If a limit switch fails, something on the lower end of a jack's lifting screw must stop it from being driven up out of its nut. Distances are from the screw's lower end face at the top of its normal stroke.

- Screw: 24.9 mm diameter, with an M12 thread 20 mm deep in its end, for a fastening screw of class 10.9.
- Stop face: iron, 3.5 mm above, between a 40 mm bore and a 49 mm recess wall. A wheel hub turns inside the bore, its end 0.5 mm above the stop face, and must not be touched.
- The machine's mounting plane is 8.5 mm below; nothing may stand out past it at the top of the stroke.
- In use the part travels down through an 80 mm opening.
- Load: 67 kN upward, rarely: 51 kN from a stalled drive and 16 kN from a pulling load.
- Surroundings: greasy and dusty, indoors.
- Quantity: 600 a year.

A disc of 46 mm overlaps the iron round the 40 mm bore and clears the 49 mm recess by 1.5 mm all round. Inside its 0.5 mm edge chamfer it bears on a ring from 40 to 45 mm. At 67 kN that is 67,000 / 334 mm² ≈ 200 MPa, which iron can take, and the turning hub is left alone.

Thickness is limited by the 8.5 mm to the mounting plane. I use 8 mm, with a 90° countersink 26.9 mm across, so the M12 screw's head is sunk too. Such a head bears only about 80% of what the thread would: 0.8 × 1040 MPa × 84.3 mm² ≈ 70 kN. That is just 5% above the 67 kN, so the screw is the weak spot and must be replaced after any run onto the stop.

Bending then decides the material. The stop pushes about 11 mm outside the screw head's cone: 67 kN × 11 mm / 2π over a section of about 13 × 8² / 6 mm³ gives some 850 MPa on average, and more at the hole. So the disc is turned from 42CrMo4 bar and hardened to 42 HRC, then blackened.

The model, in build123d:

```python
"""Retainer washer, drawn upside down: z = 0 is the face on the lifting screw's end, and +Z points down."""

from build123d import *

EDGE = 0.5
M12 = 12
M12_CLEAR = 13.5
RETAINER_D = 46
RETAINER_T = 8
COUNTERSINK_D = 2.24 * M12
UP = (Align.CENTER, Align.CENTER, Align.MIN)

with BuildPart() as retainer:
    Cylinder(RETAINER_D / 2, RETAINER_T, align=UP)
    chamfer(retainer.edges().filter_by(GeomType.CIRCLE), EDGE)
    with Locations((0, 0, RETAINER_T)):
        CounterSinkHole(M12_CLEAR / 2, COUNTERSINK_D / 2, counter_sink_angle=90)

result = retainer.part
```
